This is the base of a small ducted quadcopter: it carries the motors, controller, battery and propeller guard. Positions are in mm from its centre, nose toward -x.

- Motors at (±33.9, ±36.75): four M2 on a 9 mm circle, at 45° to the axes, round a shaft clip that needs a 4.3 mm hole. Thrust 1.5 N each, upward.
- Air leaves through 58 mm ducts round the motor axes; block little of it.
- Controller: 25.5 x 25.5 mm M2 pattern at the centre, turned 45°.
- M2 standoffs at (0, ±36.75) and (28.6, 0); M2 guard posts at (-34.8, ±4.6) and (45, ±7.3). All stand on one level and are screwed from below.
- A knock can put 30 N along x on one side standoff, at its top, 10 mm above the plate.
- A 10 mm strap, 0.9 mm thick, passes down at y = ±9.3 and holds a 60 g battery underneath at 50 m/s².
- Four rubber pads, 5 mm across and 2 mm thick, are glued underneath at (±12.5, ±5) and keep the battery off the screw heads.
- Leads pass through a slot at (38.8, 0), 2.4 mm along x and 16 mm along y.
- Outdoor use; 20,000 a year.

The ducts want narrow bars and the motors want stiff ones, so I use 7075-T6 aluminium, 2 mm thick. Each 12.8 mm motor pad hangs on two bars about 4.2 mm wide, one along the side and one across the end. The side bar alone would see 1.5 N x 30.4 mm / 2.8 mm³ = 16 MPa.

A 7 mm cross arm joins the side standoffs to the spine. With 30 N on one standoff it sees 30 x 18.7 / 15.8 = 36 MPa in bending at the controller hole. The force acts 11 mm above the arm's mid-plane, so it twists the arm too: the two 2.4 x 2 mm strips beside the hole see 30 x 11 / 4.2 = 79 MPa in shear. Together that is √(36² + 3 x 79²) = 141 MPa, far below the yield of about 500 MPa.

At 20,000 a year the outline and large openings are blanked. The screw holes are drilled, because those of the motors leave only 0.8 mm to the pad's edge. Holes for standoffs and posts are 2.4 mm, to take up scatter in the guard; the other screw holes are 2.2 mm. The strap slots are 11.4 x 2.6 mm, and tumbling eases their edges so they don't cut the tape. Anodising protects the surface.

The model, in CadQuery:

```python
"""Main plate."""

from math import cos, radians, sin, sqrt, tan
import cadquery as cq

MOTOR_DIAGONAL = 100
ROTOR_X = 33.9
ROTOR_Y = sqrt((MOTOR_DIAGONAL / 2) ** 2 - ROTOR_X**2)
ROTORS = [(sx * ROTOR_X, sy * ROTOR_Y) for sx, sy in ((-1, -1), (1, -1), (1, 1), (-1, 1))]
PLATE_T = 2
M2_CLEAR = 2.2
M2_FLOAT = 2.4  # ISO 273 medium: takes up the scatter of the mouldings
MOTOR_PAD_D, MOTOR_PCD, MOTOR_BORE = 12.8, 9, 4.3  # seat of a 1104 motor: 4 x M2 on a 9 mm circle
STACK = 25.5  # 25.5 x 25.5 M2 pattern of the controller
BAR_W, LOBE_D, PAD_BLEND = 4.2, 7.4, 3
PLATE_EDGE = [(-37.6, 0), (-37.6, 2.6, 1.3), (-40.6, 2.6, 1.2), (-40.6, 6.2, 1.5), (-36, 7.4, 2), (-37.7, ROTOR_Y), (-ROTOR_X, ROTOR_Y + BAR_W / 2),
              (ROTOR_X, ROTOR_Y + BAR_W / 2), (39.5, ROTOR_Y), (48.6, 10, 3), (47.9, 4.6, 1.5), (46.3, 3.4, 1.5), (46.3, 0)]
FRONT_BAY = [(-31.9, 6.3, 3.5), (-15.4, 6.3, 3), (-3.5, 18.2, 3), (-3.5, ROTOR_Y - BAR_W / 2, 3), (-33.5, ROTOR_Y - BAR_W / 2)]
REAR_BAY = [(44, 10.5, 2), (35.3, 10.5, 2), (29.6, 4.9, 3), (16.6, 4.9, 3), (3.5, 18, 3), (3.5, ROTOR_Y - BAR_W / 2, 3), (35.4, ROTOR_Y - BAR_W / 2)]
VENT_X, VENT_SIZE, VENT_R = 9.7, 6.8, 1.6
STRAP_SLOT_Y, STRAP_SLOT_L, STRAP_SLOT_W, STRAP_SLOT_R = 9.3, 11.4, 2.6, 1.2  # a pair of slots for a 10 mm battery strap
LEAD_SLOT_X, LEAD_SLOT_W, LEAD_SLOT_L = 38.8, 2.4, 16
SIDE_SPACERS, REAR_SPACER = [(0, -ROTOR_Y), (0, ROTOR_Y)], (28.6, 0)
SPACERS = [*SIDE_SPACERS, REAR_SPACER]
POSTS = [(x, side * y) for x, y in ((-34.8, 4.6), (45, 7.3)) for side in (-1, 1)]  # a screw boss behind each of the guard's four legs


def outline(corners):
    """A closed outline through corners (x, y) or (x, y, radius)."""
    bends = []
    for before, corner, after in zip(corners[-1:] + corners[:-1], corners, corners[1:] + corners[:1]):
        point = cq.Vector(*corner[:2])
        radius = corner[2] if len(corner) > 2 else 0
        back = (cq.Vector(*before[:2]) - point).normalized()
        ahead = (cq.Vector(*after[:2]) - point).normalized()
        half = back.getAngle(ahead) / 2
        reach = radius / tan(half)
        middle = point + (back + ahead).normalized() * (radius / sin(half) - radius)
        bends.append((radius, point + back * reach, middle, point + ahead * reach))

    first = bends[0][3]
    sketch = cq.Workplane("XY").moveTo(first.x, first.y)
    for radius, start, middle, end in bends[1:] + bends[:1]:
        sketch = sketch.lineTo(start.x, start.y)
        if radius:
            sketch = sketch.threePointArc((middle.x, middle.y), (end.x, end.y))
    return sketch.close()


def both_y(corners):
    """One side's corners and their mirror image across y = 0."""
    return [c for c in corners if c[1] or len(c) > 2] + [(c[0], -c[1], *c[2:]) for c in reversed(corners) if c[1]]


def on_side(corners, side):
    return [(c[0], side * c[1], *c[2:]) for c in corners]


def motor_holes():
    return [(x + MOTOR_PCD / 2 * cos(radians(a)), y + MOTOR_PCD / 2 * sin(radians(a))) for x, y in ROTORS for a in (45, 135, 225, 315)]


def controller_holes():
    reach = STACK / sqrt(2)
    return [(reach, 0), (0, reach), (-reach, 0), (0, -reach)]


def discs(centres, diameter):
    return cq.Workplane("XY").pushPoints(centres).circle(diameter / 2).extrude(PLATE_T)


def is_corner(edge, centres, diameter):
    """True where a straight side meets the rim of a pad."""
    p = edge.Center()
    return any(abs(sqrt((p.x - x) ** 2 + (p.y - y) ** 2) - diameter / 2) < 1e-4 and abs(p.y - y) > 0.1 for x, y in centres)


# Spine, cross arm, bars and motor pads, with the bays, vents and slots cut out of them
plate = outline(both_y(PLATE_EDGE)).extrude(PLATE_T)
for bay in (FRONT_BAY, REAR_BAY):
    for side in (-1, 1):
        plate = plate.cut(outline(on_side(bay, side)).extrude(PLATE_T))
for centres, diameter in ((ROTORS, MOTOR_PAD_D), (SIDE_SPACERS, LOBE_D)):
    plate = plate.union(discs(centres, diameter))
    plate = plate.edges("|Z").filter(lambda e: is_corner(e, centres, diameter)).fillet(PAD_BLEND)

vents = (
    cq.Workplane("XY")
    .pushPoints([(-VENT_X, 0), (VENT_X, 0)])
    .polygon(4, VENT_SIZE * sqrt(2))
    .extrude(PLATE_T)
    .edges("|Z")
    .fillet(VENT_R)
)
strap_slots = (
    cq.Workplane("XY")
    .pushPoints([(0, -STRAP_SLOT_Y), (0, STRAP_SLOT_Y)])
    .rect(STRAP_SLOT_L, STRAP_SLOT_W)
    .extrude(PLATE_T)
    .edges("|Z")
    .fillet(STRAP_SLOT_R)
)
lead_slot = cq.Workplane("XY").center(LEAD_SLOT_X, 0).slot2D(LEAD_SLOT_L, LEAD_SLOT_W, 90).extrude(PLATE_T)
plate = plate.cut(vents).cut(strap_slots).cut(lead_slot)

plate = (
    plate.cut(discs(ROTORS, MOTOR_BORE))
    .cut(discs([*motor_holes(), *controller_holes()], M2_CLEAR))
    .cut(discs([*SPACERS, *POSTS], M2_FLOAT))
)

result = plate
```
